Outer cover of a robot's left wheel gearbox, which swings about its motor's axis. Datum: that axis at the motor's face; x rearward, y up, z outboard.

- Close a case with 1.45 mm walls at z 12.3. Its outline wraps radii of 14.3 at (0, 0), 14.6 at (12.1, 8.8), 17.1 at (30.1, 7.3) and 18.9 at (49, 0), with a hollow of radius 6 about (17, -15.3).
- Screw posts: (39.5, -17.3), (47, 20.3), (-10.3, -3.7), (-7, 30). The last also takes a 7.5 N spring.
- Steel 2 mm gear pins at the two middle centres end at z 12.8. Gears reach z 11.
- Hold a 5 x 8 x 5 mm axle bush at (49, 0), loaded with 80 N. The axle ends at z 16.
- Stop the motor's pinion, ending at z 6.6, from creeping off.
- Pivot in an 8.3 mm cradle from z 14.9 to 20.4, with 50 N.
- Hang the lifted arm, 7 N, at (24, 0) in a notch beyond z 17.3.
- Greased inside, dusty outside. 200,000 yearly.

Cover and pivot in one piece save a shaft and its fixing. Acetal suits that, because the journal turns directly in the plastic cradle.

The plate is 1.7 mm thick. A rim 0.9 mm deep laps inside the case's wall with 0.1 mm of gap, against dust.

The journal is 8 mm across and 7.3 mm long, cored to a 1.6 mm wall. With 50 N at 3.7 mm from its root it sees about 4 MPa. A ring 0.6 mm high around it takes side thrust and leaves 0.3 mm of play to the cradle. A similar peg, 6.1 mm across, hangs the lifted arm.

The bush is pressed into a 7.92 mm bore, whose boss is closed outside by 1.4 mm of plastic, so no grit gets in from that side. The gear pins enter blind holes by 1.6 mm.

A slim post ends 0.6 mm from the pinion and keeps it on its shaft.

The part in build123d (millimetres):

```python
"""Left gearbox half."""

import functools
import math
from build123d import *

WALL = 2
DRAFT = 0.6
ROUND_DRAFT = 1.2
SHUT_DRAFT = 3
BIG, MID, SMALL = 2.9, 2.6, 2.2  # thread-forming screws
CLEAR = {BIG: 3.4, MID: 3.1, SMALL: 2.7}
PIN = 2
WELL = [(85.2, -58.5), (122, -58.5), (125.3, -52), (125.3, 28.8), (109.3, 28.8), (109.3, 44.8), (85.2, 44.8)]
ARM = 49
FIRST_GEAR_ANGLE = 36
GEARBOX_X = 106.7
GEARBOX_W = 14
WHEEL_STAGES = [(0.5, 12, 48), (0.6, 12, 48), (0.7, 12, 46)]  # module, pinion, wheel: 61.3 to 1
PLANE_A, PLANE_B, FACE, CASE_RIM, PIN_SEAT, PIN_L = 2.6, 7, 4, 12.3, 0.8, 12
TRUNNION_R = 4
PEG_R = 3
PEG_AT = 24
THRUST_RING = (6, 0.6)
HORN, HORN_R = (-7, 30), 3.5
GEARBOX_SCREWS = [(39.5, -17.3), (47, 20.3), (-10.3, -3.7), HORN]
BUSH = (5, 8, 5)  # bore, outside, length


def polar(r, angle, at=(0, 0)):
    return at[0] + r * math.cos(math.radians(angle)), at[1] + r * math.sin(math.radians(angle))


def bearing(a, b):
    return math.degrees(math.atan2(b[1] - a[1], b[0] - a[0]))


def disc(r, *points):
    with BuildSketch() as s:
        with Locations(*points or [(0, 0)]):
            Circle(r)
    return s.sketch


def facing_up(faces):
    return Sketch([face if face.normal_at().Z > 0 else -face for face in faces])


def belt(*circles):
    """The outline that runs anticlockwise round circles (x, y, r); a negative radius is a hollow."""
    spans = list(zip(circles, circles[1:] + circles[:1]))
    normals = [bearing(a, b) - math.degrees(math.acos((a[2] - b[2]) / math.dist(a[:2], b[:2]))) for a, b in spans]
    with BuildSketch() as s:
        with BuildLine():
            for k, (a, b) in enumerate(spans):
                turn = (normals[k] - normals[k - 1]) % 360 - 360 * (a[2] < 0)
                ThreePointArc(*[polar(a[2], normals[k - 1] + turn * part, a) for part in (0, 0.5, 1)])
                Line(polar(a[2], normals[k], a), polar(b[2], normals[k], b))
        make_face()
    return facing_up(s.sketch.faces())


def drafted(sketch, z0, z1, draft=DRAFT, on=Plane.XY):
    """The sketch at z0, extruded to z1 and narrowing on the way."""
    solids = []
    for face in sketch.faces():
        solid = Solid.extrude(Pos(0, 0, z0) * face, (0, 0, z1 - z0))
        if draft:
            solid = solid.draft([f for f in solid.faces() if abs(f.normal_at().Z) < 0.01], Plane((0, 0, z0), z_dir=(0, 0, z1 - z0)), draft)
        solids.append(on * solid)
    return Part(solids)


def pad(sketch, z0, z1, draft=DRAFT, on=Plane.XY):
    add(drafted(sketch, z0, z1, draft, on))


def cut(*solids):
    add(list(solids), mode=Mode.SUBTRACT)


def pocket(sketch, z0, z1, draft=DRAFT, on=Plane.XY):
    cut(drafted(sketch, z0, z1, draft, on))


def posts(points, d, root, top, draft=ROUND_DRAFT):
    """Round posts, d across at the top."""
    return drafted(disc(d / 2, *points), top, root, -draft)


def bosses(points, d, root, top):
    add(posts(points, d, root, top))


def holes(points, d, z0, z1):
    pocket(disc(d / 2, *points), z0, z1, 0)


def spacing(module, pinion, wheel):
    return module * (pinion + wheel) / 2


def wheel_centres():
    """Motor, first gear, second gear and axle in the arm's frame."""
    a, b, c = (spacing(*stage) for stage in WHEEL_STAGES)
    first, axle = polar(a, FIRST_GEAR_ANGLE), (ARM, 0)
    span = math.dist(first, axle)
    return [(0, 0), first, polar(b, bearing(first, axle) + math.degrees(math.acos((b * b + span * span - c * c) / (2 * b * span))), first), axle]


CENTRES = wheel_centres()
GEAR_ROOM = (PLANE_A - 0.2, PLANE_B + FACE + 0.2)
JOURNAL_END = WELL[2][0] + WALL + 0.7 - GEARBOX_X


def gearbox_outline(by=0):
    motor, first, second, axle = CENTRES
    return belt((*motor, 14.3 + by), (17, -15.3, by - 6), (*axle, 18.9 + by), (*second, 17.1 + by), (*first, 14.6 + by))


def horn_outline():
    return belt((1, 11, 9), (*HORN, HORN_R))


@functools.cache
def make_left_gearbox_half():
    """The outer half, with the trunnion, its thrust ring, and the peg on which the lifted arm hangs."""
    axle, pins = CENTRES[3], CENTRES[1:3]
    with BuildPart() as half:
        pad(gearbox_outline(-0.1) + horn_outline() + disc(2.6, *GEARBOX_SCREWS), CASE_RIM, GEARBOX_W, 0)
        pad(gearbox_outline(-1.55) - gearbox_outline(-2.55) - disc(5, *GEARBOX_SCREWS), CASE_RIM, CASE_RIM - 0.9, 0)
        pad(disc(2.2, *pins) + disc(5.6, axle), CASE_RIM, GEAR_ROOM[1], 0)
        pad(disc(5.6, axle), GEARBOX_W, GEAR_ROOM[1] + BUSH[2] + 1.4, SHUT_DRAFT)
        bosses([(0, 0)], 2.6, CASE_RIM, PLANE_A + FACE + 0.6)  # keeps the pinion on its shaft
        pad(disc(THRUST_RING[0]), GEARBOX_W, GEARBOX_W + THRUST_RING[1], 0)
        pad(disc(TRUNNION_R) + disc(PEG_R + 0.05, (PEG_AT, 0)), GEARBOX_W, JOURNAL_END, 0.55)
        pocket(disc(TRUNNION_R - 1.6) + disc(PEG_R - 1.5, (PEG_AT, 0)), JOURNAL_END, GEARBOX_W, ROUND_DRAFT)
        pocket(disc(BUSH[1] / 2 + 0.1, axle), GEAR_ROOM[1], GEAR_ROOM[1] + 2.1, SHUT_DRAFT)
        holes([axle], BUSH[1] - 0.08, GEAR_ROOM[1], GEAR_ROOM[1] + BUSH[2])
        holes(pins, PIN + 0.02, GEAR_ROOM[1], PIN_SEAT + PIN_L + 0.2)
        holes(GEARBOX_SCREWS, CLEAR[SMALL], CASE_RIM, GEARBOX_W)
    return half.part


result = make_left_gearbox_half()
```
